This cover closes the gear room of a sealed RC servo and mounts it on a panel with four M4 screws on 49 x 10 mm; 50,000 a year. Heights are from the panel's face, x from the middle. It fits a 40.2 x 20.2 mm metal case with a 38 x 18 x 1.5 spigot and a 0.6 mm sealing cord, held by four M2 thread-forming screws on 35.2 x 15.2 that reach 5.7 up. At x = -10 it holds a 12 x 3 ball bearing from 7.8 up (450 N) and a 5.8 x 0.8 O-ring on a 6 mm shaft, whose spline starts at 12.4; at x = 1 and 10 it holds waisted bushes, 6 x 2.2, from 7.6 up (375 N). It clears wheels of radius 8.8 at x = -10, up to 4.9, and 7.5 at x = 1, up to 7.5, and stops a 3.6 mm wide finger of radius 8.5, at 4.9 to 7.4, 100° each side of -x against 3.9 N m. On top it bears a 13 x 13.6 x 0.2 label, centred at x = 5.9.

Tabs, bearing seat, bushes and stops in one piece at 50,000 a year call for moulding, and the loads for glass-filled nylon. The side walls are drafted 1° outside and 0.6° inside, but the register round the spigot has no draft, so it locates without play.

The wall is 1.1 mm at the seam. A step of 0.7 x 0.45 squeezes the cord by 25% and leaves a 0.4 mm rim to seat on the case. The screw bosses stop 0.1 mm short of the spigot, so only that rim seats.

The bearing's seat is 11.95 mm, a press fit with a flared mouth. Above it a 7.3 mm bore holds the O-ring. The plastic grips the waist of each bush. Beside the bushes the roof is cored 1.5 mm deep, which leaves 1.35 mm under the label's recess where it would be 2.85 thick.

Each stop lug is 7.5 mm wide and runs into the side wall, since the finger presses with 3.9 / 0.00715 = 545 N.

The part in CadQuery (millimetres):

```python
"""Top cover. The panel's face lies at z = 27.4."""

import math
import cadquery as cq

CASE_L, CASE_W, CASE_R = 40.2, 20.2, 1.5
UPPER_SEAM = 27.4
SCREW_PITCH = (35.2, 15.2)
REGISTER_L, REGISTER_W, REGISTER_R = 38, 18, 1.4  # the case's spigot
SPIGOT_Z = 28.9
GASKET_STEP_W = 0.7
GASKET_STEP_H = 0.45
DRAFT = 1
CORE_DRAFT = 0.6
SMALL_LEAD_IN = 0.15
INSIDE_R = 0.3  # in the mouldings
OUTPUT_X = -10
CENTRE_X = OUTPUT_X + 11
IDLER_X = CENTRE_X + 9
STOP_ANGLE = 100  # each way: the hard stop, which keeps the potentiometer's wiper 10 degrees inside its track
TAB_SPAN, TAB_T, TAB_BOW, TAB_R, TAB_EDGE, TAB_BLEND = 54.2, 2.5, 0.3, 1, 0.25, 0.2
MOUNT_PITCH, MOUNT_D, MOUNT_SLOT = (49, 10), 4.5, 2.8  # standard-size servo mount
EJECTOR_MARKS, EJECTOR_DEPTH = ((4, 22.4, 0), (2.6, 21.7, 8.4), (2.6, 21.7, -8.4)), 0.08  # under each tab: diameter, x, y
SHOULDER_Z, SHOULDER_R = 36.7, 0.5
CONE_R, CONE_ANGLE = 10, 30
SLOPE_X, SLOPE_DROP, SLOPE_RADIUS = 14.3, 3.1, 22
PLATEAU_Z, PLATEAU_R, PLATEAU_END, PLATEAU_CORNER, PLATEAU_BEVEL = 38.3, 8.8, 14, 1.3, 0.9
BOSS_STEPS, BOSS_EDGE, BOSS_ROOT_R = ((13, 39), (10.9, 39.8)), 0.25, 0.4  # diameter, top
LABEL_X = 5.9
LABEL_L = 13
LABEL_W = 13.6
LABEL_R = 0.5
LABEL_RECESS, LABEL_MARGIN = 0.25, 0.2
GATE_D, GATE_DEPTH, GATE_PIP, TAB_DIMPLE_X = 2.2, 0.4, 0.8, 23.9
SHAFT_HOLE_D = 6.2
ROOF_Z, ROOF_CORE_X, ROOF_CORE_W, ROOF_CORE_H = 35.2, (-1, 13), 15.4, 1.5  # the roof is cored out beside the bushes
BUSH_BOSS_D, SCREW_BOSS_D = 8.4, 4.2
BOSS_Z = SPIGOT_Z + 0.1  # the screw bosses end clear of the spigot: only the rim seats
PILOT_D, PILOT_DEPTH = 1.7, 4.7  # for the thread-forming case screws
SEAL_BORE_D, SEAL_BORE_H = 7.3, 0.95
SEAT_FLARE, SEAT_FLARE_H = 0.15, 0.5  # lead-in of the bearing's seat
LUG_T, LUG_R, LUG_ROOM_R = 7.5, 6.25, 7.9  # the two stop lugs, and how near they come to the axes at x = -10 and x = 1
FIRST_WHEEL_T, SECOND_WHEEL_T, THIRD_WHEEL_T, OUTPUT_T = 0.8, 2, 2.4, 4.5
BUSH_D, BUSH_L = 6, 2.2  # moulded into the top cover
BUSH_WAIST_D, BUSH_WAIST_L = 5.2, 0.6  # keys it into the plastic
FLANGE_T = 0.2
FACE_GAP = 0.2
END_FLOAT = 0.1
TRAY_Z = 24.4
FIRST_Z = TRAY_Z + FLANGE_T
SECOND_Z = FIRST_Z + FIRST_WHEEL_T + FACE_GAP
OUTPUT_Z = SECOND_Z + SECOND_WHEEL_T + FACE_GAP
THIRD_WHEEL_Z = OUTPUT_Z + OUTPUT_T + FACE_GAP
GEARS_TOP = THIRD_WHEEL_Z + THIRD_WHEEL_T
COVER_BUSHES = [(x, 0, GEARS_TOP + END_FLOAT) for x in (CENTRE_X, IDLER_X)]
TIP_Z = 43.4
UPPER_BEARING_D = 12
UPPER_BEARING_W = 3
UPPER_SEAT_D = UPPER_BEARING_D - 0.05
UPPER_RELIEF_D = 9
RING_RELIEF_H = 0.2
STOP_W = 3.6
WHEEL_ROOM_R = 9.05
SCREWS = [(sx * SCREW_PITCH[0] / 2, sy * SCREW_PITCH[1] / 2) for sx in (-1, 1) for sy in (-1, 1)]


def level(z, x=0, y=0):
    return cq.Workplane("XY", origin=(x, y, z))


def rounded_rect(length, width, corner):
    return cq.Sketch().rect(length, width).vertices().fillet(corner)


def bore(diameter, depth, lead_in):
    """The room of a hole that goes up from z = 0, with a chamfered mouth."""
    mouth = cq.Solid.makeCone(diameter / 2 + lead_in, diameter / 2, lead_in)
    return level(0).circle(diameter / 2).extrude(depth).union(cq.Workplane(obj=mouth))


def hood(length, width, corner, z, top, cone_r, slope_x, end_z, shoulder_r, draft_angle):
    """A drafted box whose top falls away in a cone round the shaft and in a slope at the far end."""
    box = level(z).placeSketch(rounded_rect(length, width, corner)).extrude(top - z, taper=draft_angle)
    cone = (
        cq.Workplane("YZ", origin=(OUTPUT_X, 0, 0))
        .polyline([(cone_r, top), (CASE_W, top - (CASE_W - cone_r) * math.tan(math.radians(CONE_ANGLE))), (CASE_W, top)])
        .close()
        .revolve(180, (0, 0), (0, 1))
    )
    slope = (
        cq.Workplane("XZ")
        .moveTo(slope_x, top)
        .radiusArc((length / 2, end_z), SLOPE_RADIUS)
        .lineTo(length / 2, top)
        .close()
        .extrude(width, both=True)
    )
    return (
        box.cut(cone)
        .cut(slope)
        .faces()
        .filter(lambda f: abs(f.normalAt().z) < 0.1)
        .edges()
        .filter(lambda e: e.BoundingBox().zmin > z + 1)
        .fillet(shoulder_r)
    )


def gear_room():
    """The hollow of the top cover, with its bosses and stop lugs left standing."""
    room = hood(REGISTER_L, REGISTER_W, REGISTER_R, BOSS_Z, ROOF_Z, CONE_R - 0.6, SLOPE_X + 0.7, SHOULDER_Z - SLOPE_DROP - 0.8, INSIDE_R, CORE_DRAFT)

    # screw bosses, hollowed where the output wheel passes
    boss_h = ROOF_Z - BOSS_Z
    spread = boss_h * math.tan(math.radians(CORE_DRAFT))
    wheel_room = cq.Workplane(obj=cq.Solid.makeCone(WHEEL_ROOM_R, WHEEL_ROOM_R - spread, boss_h, (OUTPUT_X, 0, BOSS_Z)))
    for x, y in SCREWS:
        boss = cq.Solid.makeCone(SCREW_BOSS_D / 2, SCREW_BOSS_D / 2 + spread, boss_h, (x, y, BOSS_Z))
        room = room.cut(cq.Workplane(obj=boss).cut(wheel_room))

    # stop lugs, square to the finger; each runs on along the wall as a buttress
    lug_z = THIRD_WHEEL_Z + END_FLOAT
    lug_h = ROOF_Z - lug_z
    lug = (
        level(lug_z, CASE_W / 2, -(STOP_W + LUG_T) / 2)
        .rect(CASE_W, LUG_T)
        .extrude(lug_h)
        .rotate((0, 0, 0), (0, 0, 1), 180 - STOP_ANGLE)
        .translate((OUTPUT_X, 0, 0))
    )
    lugs = (
        lug.union(lug.mirror("XZ"))
        .cut(level(lug_z, OUTPUT_X).circle(LUG_R).extrude(lug_h))
        .cut(level(lug_z, CENTRE_X).circle(LUG_ROOM_R).extrude(lug_h))
    )
    room = room.cut(lugs)

    core = (
        level(ROOF_Z, sum(ROOF_CORE_X) / 2, (ROOF_CORE_W + BUSH_BOSS_D) / 4)
        .placeSketch(rounded_rect(ROOF_CORE_X[1] - ROOF_CORE_X[0], (ROOF_CORE_W - BUSH_BOSS_D) / 2, 3 * INSIDE_R))
        .extrude(ROOF_CORE_H, taper=DRAFT)
        .faces(">Z")
        .edges()
        .fillet(INSIDE_R)
    )
    room = room.union(core).union(core.mirror("XZ"))

    # register for the spigot, without draft
    register = level(UPPER_SEAM).placeSketch(rounded_rect(REGISTER_L, REGISTER_W, REGISTER_R)).extrude(BOSS_Z - UPPER_SEAM)
    return room.union(register)


def plateau():
    """A bevelled pad, half round about the shaft and square at the far end."""
    return (
        level(SHOULDER_Z)
        .moveTo(OUTPUT_X, PLATEAU_R)
        .threePointArc((OUTPUT_X - PLATEAU_R, 0), (OUTPUT_X, -PLATEAU_R))
        .lineTo(PLATEAU_END, -PLATEAU_R)
        .lineTo(PLATEAU_END, PLATEAU_R)
        .close()
        .extrude(PLATEAU_Z - SHOULDER_Z)
        .edges("|Z and >X")
        .fillet(PLATEAU_CORNER)
        .faces(">Z")
        .edges()
        .chamfer(PLATEAU_BEVEL)
    )


def bush_body():
    """A pin bush before it is bored: the room that it takes in the moulding."""
    waist = level(BUSH_L / 2).circle(BUSH_D).circle(BUSH_WAIST_D / 2).extrude(BUSH_WAIST_L / 2, both=True)
    return level(0).circle(BUSH_D / 2).extrude(BUSH_L).cut(waist)


tab_top, corner_x = UPPER_SEAM + TAB_T, TAB_SPAN / 2 - TAB_BOW
cover = (
    level(UPPER_SEAM)
    .moveTo(-corner_x, -CASE_W / 2)
    .lineTo(corner_x, -CASE_W / 2)
    .threePointArc((TAB_SPAN / 2, 0), (corner_x, CASE_W / 2))
    .lineTo(-corner_x, CASE_W / 2)
    .threePointArc((-TAB_SPAN / 2, 0), (-corner_x, -CASE_W / 2))
    .close()
    .extrude(TAB_T)
    .edges("|Z")
    .fillet(TAB_R)
)
cover = (
    cover.cut(level(UPPER_SEAM).rarray(*MOUNT_PITCH, 2, 2).circle(MOUNT_D / 2).extrude(TAB_T))
    .cut(level(UPPER_SEAM).rarray(TAB_SPAN, MOUNT_PITCH[1], 2, 2).rect(MOUNT_D, MOUNT_SLOT).extrude(TAB_T))
    .edges("|Z")
    .filter(lambda e: abs(e.Center().x) > MOUNT_PITCH[0] / 2 and abs(e.Center().y) < CASE_W / 2 - 2 * TAB_R)
    .fillet(TAB_EDGE)
    .faces(">Z")
    .edges()
    .fillet(TAB_BLEND)
)
cover = cover.union(
    hood(CASE_L, CASE_W, CASE_R, tab_top - TAB_BLEND, SHOULDER_Z, CONE_R, SLOPE_X, SHOULDER_Z - SLOPE_DROP, SHOULDER_R, DRAFT)
)
cover = cover.union(plateau())
for diameter, top in BOSS_STEPS:
    boss = level(PLATEAU_Z, OUTPUT_X).circle(diameter / 2).extrude(top - PLATEAU_Z)
    cover = cover.union(boss.faces(">Z").edges().fillet(BOSS_EDGE))
cover = cover.edges(cq.selectors.NearestToPointSelector((OUTPUT_X, 0, PLATEAU_Z))).fillet(BOSS_ROOT_R)

# label recess
cover = cover.cut(
    level(PLATEAU_Z - LABEL_RECESS, LABEL_X)
    .placeSketch(rounded_rect(LABEL_L + 2 * LABEL_MARGIN, LABEL_W + 2 * LABEL_MARGIN, LABEL_R + LABEL_MARGIN))
    .extrude(LABEL_RECESS)
)

# dimple
cover = cover.cut(level(tab_top - GATE_DEPTH, TAB_DIMPLE_X).circle(GATE_D / 2).extrude(GATE_DEPTH))
pip = cq.Solid.makeCone(GATE_PIP / 2 + 0.1, GATE_PIP / 2, GATE_DEPTH / 2, (TAB_DIMPLE_X, 0, tab_top - GATE_DEPTH))
cover = cover.union(cq.Workplane(obj=pip))

for diameter, x, y in EJECTOR_MARKS:
    cover = cover.cut(level(UPPER_SEAM).pushPoints([(x, y), (-x, y)]).circle(diameter / 2).extrude(EJECTOR_DEPTH))

cover = cover.cut(gear_room())
cover = cover.cut(
    level(UPPER_SEAM)
    .placeSketch(rounded_rect(REGISTER_L + 2 * GASKET_STEP_W, REGISTER_W + 2 * GASKET_STEP_W, REGISTER_R + GASKET_STEP_W))
    .extrude(GASKET_STEP_H)
)
step_z = UPPER_SEAM + GASKET_STEP_H
rim_x, rim_y = (REGISTER_L + GASKET_STEP_W) / 2, (REGISTER_W + GASKET_STEP_W) / 2
cover = cover.edges(
    cq.selectors.BoxSelector((-rim_x, -rim_y, step_z - 0.1), (rim_x, rim_y, step_z + 0.1), boundingbox=True)
).chamfer(SMALL_LEAD_IN)

# bearing seat, relief, seal bore, shaft hole
flare = cq.Solid.makeCone(UPPER_BEARING_D / 2 + SEAT_FLARE, UPPER_BEARING_D / 2 - SEAT_FLARE, SEAT_FLARE_H, (OUTPUT_X, 0, ROOF_Z))
for diameter, depth in (
    (UPPER_SEAT_D, UPPER_BEARING_W),
    (UPPER_RELIEF_D, UPPER_BEARING_W + RING_RELIEF_H),
    (SEAL_BORE_D, UPPER_BEARING_W + SEAL_BORE_H),
    (SHAFT_HOLE_D, TIP_Z - ROOF_Z),
):
    cover = cover.cut(level(ROOF_Z, OUTPUT_X).circle(diameter / 2).extrude(depth))
cover = cover.cut(cq.Workplane(obj=flare))

bush, pilot = bush_body(), bore(PILOT_D, PILOT_DEPTH, SMALL_LEAD_IN)
for place in COVER_BUSHES:
    cover = cover.cut(bush.translate(place))
for x, y in SCREWS:
    cover = cover.cut(pilot.translate((x, y, BOSS_Z)))

result = cover
```
